The blade of a flapping wing is a very thin skin, which needs a light skeleton hanging from the pitch hinge.

Datum: x runs outward along the hinge line from the root; depth is measured below that line.
- Hinge: a film lies on one face from x = 0 to 12.5 mm, at depths of 0.18 to 0.33 mm. It is bonded only from 0.21 mm down, so that no adhesive squeezes into the hinge.
- Skin: 0.002 mm film bonded to the other face, about 50 mm² in area. Its free edge may bulge slightly between supports.
- Room: the floor is 7.2 mm below the hinge line; stay within 6 mm.
- Air load: up to 12 mN across the blade, reversing at 330 Hz.
- Mass: at most 1 mg, as the wing turns back at every stroke.

The yearly need is 80.

Weight far from the root costs most, so the frame is a comb: a bar 0.15 mm wide along the hinge, with three ribs and a short spur at the tip. It is laser-cut from 0.09 mm G10, with the glass laid along the ribs, and weighs about 0.7 mg.

The ribs run outward at 47° and carry the skin down to about 5.2 mm. The root rib first drops to a depth of 1.6 mm, then kinks to the same angle. The others leave the bar at 3.25 and 8.85 mm.

Each rib is a cantilever, so it tapers to 0.07 mm at its end. The longest is 6.7 mm long and 0.21 mm wide at the bar. If it takes 40% of the air load at mid-length, the bending stress there is 0.016 / (0.21 × 0.09² / 6) = 57 MPa. Fillets of 0.08 mm, and 0.3 mm at the root rib, ease the notches where cracks would start.

The model, in build123d:

```python
"""Wing frame."""

import math
from build123d import *

def polar(length, angle):
    return Vector(length * math.cos(math.radians(angle)), length * math.sin(math.radians(angle)))


SPAN = 12.5
HINGE_GAP, BAR = 0.36, 0.15
BAR_EDGE = HINGE_GAP / 2 + BAR
FRAME_T = 0.09
RIB_ANGLE, RIB_FILLET = 47, 0.08
RIB_TIP = 0.07  # the width to which each rib tapers, strong at the bar and light at the edge
RIBS = ((3.25, 6.7, 0.21), (8.85, 3.75, 0.13))  # where each leaves the bar, its length and its width there
ROOT_RIB_WIDTH, ROOT_RIB_KINK, ROOT_RIB_LENGTH, ROOT_FILLET = 0.24, 1.6, 4.6, 0.3
SPUR_WIDTH, SPUR_DROP = 0.25, 0.35


def polygon(*corners):
    """A face through the corners, in whichever sense they run."""
    points = [tuple(Vector(c))[:2] for c in corners]
    area = sum(a[0] * b[1] - b[0] * a[1] for a, b in zip(points, points[1:] + points[:1]))
    return Face(Wire.make_polygon(points if area > 0 else points[::-1]))


KINK = Vector(ROOT_RIB_WIDTH / 2, -ROOT_RIB_KINK)
MITRE = Vector(1, math.tan(math.radians(90 - RIB_ANGLE) / 2)) * ROOT_RIB_WIDTH / 2
RIB_STARTS = [KINK, *(Vector(rib[0], -BAR_EDGE) for rib in RIBS)]
RIB_ENDS = [start + polar(length, -RIB_ANGLE) for start, length in zip(RIB_STARTS, (ROOT_RIB_LENGTH, *(rib[1] for rib in RIBS)))]
RIB_TIPS = [[end + polar(side * RIB_TIP / 2, 90 - RIB_ANGLE) for side in (-1, 1)] for end in RIB_ENDS]
SPUR_TIP = Vector(SPAN, -BAR_EDGE - SPUR_DROP)


def bar_outline():
    with BuildSketch() as bar:
        with Locations((0, -BAR_EDGE)):
            Rectangle(SPAN, BAR, align=Align.MIN)
    return bar.sketch


def frame_outline():
    """The bar with its kinked root rib, two straight ribs and the spur at the tip."""
    bar = bar_outline()
    with BuildSketch() as frame:
        add(bar)
        add(polygon((0, -BAR_EDGE), KINK - MITRE, *RIB_TIPS[0], KINK + MITRE, (ROOT_RIB_WIDTH, -BAR_EDGE)))
        fillet(frame.vertices().sort_by_distance((ROOT_RIB_WIDTH, -BAR_EDGE))[0], ROOT_FILLET)
        for start, tip, (_, _, width) in zip(RIB_STARTS[1:], RIB_TIPS[1:], RIBS):
            along = Vector(width / 2 / math.sin(math.radians(RIB_ANGLE)), 0)
            add(polygon(start - along, *tip, start + along))
        add(polygon((SPAN - SPUR_WIDTH, -BAR_EDGE), SPUR_TIP - Vector(SPUR_WIDTH / 3, 0), SPUR_TIP, (SPAN, -BAR_EDGE)))
        fillet([v for v in frame.vertices() if math.isclose(v.Y, -BAR_EDGE) and ROOT_RIB_WIDTH + 2 * ROOT_FILLET < v.X < SPAN - SPUR_WIDTH / 2], RIB_FILLET)
    return frame.sketch


outline = frame_outline()
thickness = FRAME_T

with BuildPart() as piece:
    extrude(outline, amount=thickness, dir=(0, 0, 1))

result = piece.part
```
